A pouch cell in a toy's battery case needs cushioning at its front end and on its top. One pad shape should serve both places; with two in each battery that makes 400,000 a year.

Take the lower edge of the cell's front face as zero height. The cell is 14 mm wide, 6.8 thick and 26 long, and its long edges are rounded to 2.2 mm. A 1.0 mm gap separates the front face from a bulkhead, which has a 4.8 mm opening in its middle; solder joints lie beyond. The gap between the cell's top and the lid is also 1.0 mm. Two tabs leave the front face 3.2 mm apart and take up its lowest 1.0 mm.

The cell swells with age and must not be pinched. In a 1.5 m fall it may neither rattle nor meet the solder. The pads go on before the cell is laid in.

Closed-cell foam insulates as well as cushions, which matters at the front, where solder joints face the foil. It has adhesive on one side, so the pads travel with the cell into the case. Steel-rule dies cut it cheaply from sheet.

The sheet is 1.5 mm thick and is squeezed to the 1.0 mm gap, by a third. That holds the cell still and leaves foam that can yield as the pouch swells.

The front face sets the outline. Above the tabs 5.8 mm of height is left, so the pad is 5.6 mm high. At 12 mm wide it spans the 4.8 mm opening and bears on 3.6 mm of bulkhead at each side. Corners of 0.6 mm follow the pouch's rounded edges; square ones would hang over by 0.2 mm.

On top there is room to spare, and the same pad does the job.

The model, in FreeCAD:

```python
"""Cell pad. One cushions the pouch's front and covers it toward the solder joints; the other holds it down.
Drawn lying flat, with the middle of its glued face as the origin. On the pouch's front, y points up and the origin is 3.9 mm above the face's lower edge."""

import FreeCAD as App
import Part
from FreeCAD import Vector

PAD_R = 0.6
CELL_PAD_SIZE = (12, 5.6, 1.5)


def die_cut_pad(length, width, thickness):
    pad = Part.makeBox(length, width, thickness, Vector(-length / 2, -width / 2, 0))
    corners = [e for e in pad.Edges if abs(e.CenterOfMass.z - thickness / 2) < 1e-6]
    return pad.makeFillet(PAD_R, corners)


result = die_cut_pad(*CELL_PAD_SIZE)
Part.show(result)
```
